A robot's battery case must keep out water jets where its flat cover is screwed on, and where its plug comes through that cover.

- Datum: the centre of the case's open face, which measures 246 x 106 mm.
- The case's opening is 241 x 100 mm, with 18 mm corner radii.
- Four M3 screws at (±118, ±48) clamp the cover.
- The cover is a 3 mm aluminium plate. On the robot, four M5 screws at (±130, ±47.5) hold it flat against the side frame, which is 6.35 mm thick.
- The plug stands at (-38, 0). Its 20 mm neck passes through the cover; its 28 mm flange lies level with the case's rim, behind the cover.
- The battery's cells lie behind the opening.
- The cover comes off rarely. 120 sets a year.

Two leaks have to be stopped: round the rim, and round the plug. One flat piece does both. Its frame follows the case's rim, 2.5 to 3 mm wide, and widens in the corners, where the M3 screws pass through 3.2 mm holes. A ring of 28 mm outside and 21 mm inside lies on the plug's flange. A 6 mm strip across the opening carries that ring, so it can't be left out or slip aside during assembly.

Chloroprene stands weather and water. The sheet is 1.2 mm thick and is squeezed to 1 mm, by 17%, which suits a soft rubber under only four small screws. These stand up to 236 mm apart, and the cover alone would bow between them: under about 1 N per mm of rim by over 4 mm, where the squeeze is only 0.2 mm. The robot's side frame backs the cover and keeps it flat, so the case withstands jets only when it is mounted. It is cut by water jet, since 120 a year don't ask for a punching die and the outline can change at no cost. It must not be cut by laser: hot chloroprene gives off hydrogen chloride, which is toxic and corrodes the machine.

CAD program (FreeCAD, mm):

```python
"""Battery gasket. A strip across it carries the ring that seals the pack's plug."""

import FreeCAD as App
import Part
from FreeCAD import Vector

GASKET_SHEET = 1.2
BATTERY_SIZE = (246, 106, 70)
BATTERY_SCREWS = [(x, y) for x in (-118, 118) for y in (-48, 48)]
BATTERY_PLUG_X = -38
Z = Vector(0, 0, 1)


def panel(a0, a1, b0, b1, r=0):
    sheet = Part.makeBox(a1 - a0, b1 - b0, GASKET_SHEET, Vector(a0, b0, 0))
    if r:
        corners = [e for e in sheet.Edges if e.BoundBox.ZLength > GASKET_SHEET / 2]
        sheet = sheet.makeFillet(r, corners)
    return sheet


def disc(x, y, d):
    return Part.makeCylinder(d / 2, GASKET_SHEET, Vector(x, y, 0))


def gasket(outside, inside, screws, m):
    return outside.cut(inside + [disc(x, y, m + 0.2) for x, y in screws])


BATTERY_MOUTH = (2.5 - BATTERY_SIZE[0] / 2, BATTERY_SIZE[0] / 2 - 2.5, 3 - BATTERY_SIZE[1] / 2, BATTERY_SIZE[1] / 2 - 3, 18)
BATTERY_PLUG_D, BATTERY_PLUG_FLANGE = 20, 28

length, height, _ = BATTERY_SIZE
strip = panel(BATTERY_PLUG_X - 3, BATTERY_PLUG_X + 3, -height / 2, height / 2)
# Turned so that the cylinder's seam lies within the strip
ring = disc(BATTERY_PLUG_X, 0, BATTERY_PLUG_FLANGE).rotated(Vector(BATTERY_PLUG_X, 0, 0), Z, 90)
openings = panel(*BATTERY_MOUTH).cut([strip, ring])
plug_hole = disc(BATTERY_PLUG_X, 0, BATTERY_PLUG_D + 1)

result = gasket(panel(-length / 2, length / 2, -height / 2, height / 2), [openings, plug_hole], BATTERY_SCREWS, 3)
Part.show(result)
```
